- **Job:** lower half of a ball joint. A wafer chuck tilts in it by ±0.5°, floated by clean air, and is then locked by vacuum 80 kPa below atmosphere with at least 60 N.
- **Datum:** centre of the underside.
- **Ball:** radius 40 mm, centre at z = 43, cut flat at z = 8.
- **Chuck:** underside at z = 26. Two hose elbows, 12 mm across, hang from it at radii 45 and 57, down to z = 9.
- **Block below:** M4 threads on radius 41 at 45° and every 90°. An air port at (20, 0) is ringed by an O-ring of 12 mm bore. A 10 mm screw end rises up to 1 mm above the datum at the centre.
- **Anti-turn pin:** 6 mm, pressed in at (-41, 0), reaching up into the chuck.
- **Load:** 800 N downward at worst.
- **Care:** wiped with isopropanol.
- **Need:** 120 a year.

Stainless 420 takes a lapped finish and needs no coating on the sliding face. The piece is turned and hardened to about 50 HRC, since soft 420 scores and rusts more easily; then the bowl is lapped to 40.02 mm radius, and the whole passivated.

A 40 mm pocket under the ball holds the vacuum: 0.08 × π × 20² = 100 N. The ball's flat ends at radius 19.4 and moves 0.3 mm at full tilt, so the land from radius 20 outward stays covered. That land runs to radius 31.2, and 800 N on its 1,810 mm² is 0.44 MPa.

The upper body is 72 mm across, which leaves 3 mm to the nearer elbow. The 92 mm flange is 5 mm thick and passes 4 mm below the elbows. A 2 mm feed hole at radius 16.5 opens inside both pocket and O-ring. A recess of 14 x 1.5 mm takes the screw end, clears it by 0.5 mm at its highest, and leaves 1 mm of floor. A recess only 1 mm deep would leave no clearance, and any error in height would let the turning screw rub or jam on that floor.

CAD program (FreeCAD, mm):

```python
"""Socket."""

import math

import FreeCAD as App
import Part
from FreeCAD import Vector


def polar(r, angle):
    return r * math.cos(math.radians(angle)), r * math.sin(math.radians(angle))


def circle(r, count, start=0):
    return [polar(r, start + k * 360 / count) for k in range(count)]


CLEARANCE = {2: 2.4, 2.5: 2.9, 3: 3.4, 4: 4.5, 5: 5.5, 6: 6.6, 8: 9}
PRESS = 0.02
BLOCK_Z = 774
BLOCK_H = 38
SOCKET_HOLES = circle(41, 4, 45)
SOCKET_Z = BLOCK_Z + BLOCK_H
SEAT_R = 40
CHUCK_Z, CHUCK_H, SOCKET_FLOOR = 838, 17, 2.5
WAFER_Z = CHUCK_Z + CHUCK_H
SEAT_PIN = (-41, 0)
SEAT_FEED = (16.5, 0)


def disc(d, z0, z1, at=(0, 0)):
    return Part.makeCylinder(d / 2, z1 - z0, Vector(at[0], at[1], z0))


def turned(profile):
    """A profile of (radius, z) revolved about z."""
    points = [Vector(r, 0, z) for r, z in profile]
    face = Part.Face(Part.makePolygon(points + points[:1]))
    return face.revolve(Vector(0, 0, 0), Vector(0, 0, 1), 360)


def shaft(start, *steps, lead=0.5):
    """Diameters (d, up to z) along z, with a chamfer at both ends."""
    profile, z = [], start
    for d, end in steps:
        profile += [(d / 2, z), (d / 2, end)]
        z = end
    first, last = profile[0][0], profile[-1][0]
    return turned([(0, start), (first - lead, start), (first, start + lead), *profile[1:-1], (last, z - lead), (last - lead, z), (0, z)])


def make_socket():
    """Vacuum under the seat locks its tilt; clean air floats it."""
    body = shaft(0, (92, 5), (72, 18))
    body = body.cut(Part.makeSphere(SEAT_R + 0.02, Vector(0, 0, WAFER_Z - SOCKET_Z)))
    body = body.cut(disc(40, SOCKET_FLOOR, 10))
    body = body.cut(disc(14, 0, 1.5))  # clears the screw end by 0.5 at its highest
    body = body.cut(disc(2, 0, 3, SEAT_FEED))
    body = body.cut(disc(6 - PRESS, 0, 5, SEAT_PIN))
    for point in SOCKET_HOLES:
        body = body.cut(disc(CLEARANCE[4], 0, 5, point))
    return body.removeSplitter()


result = make_socket()
Part.show(result)
```
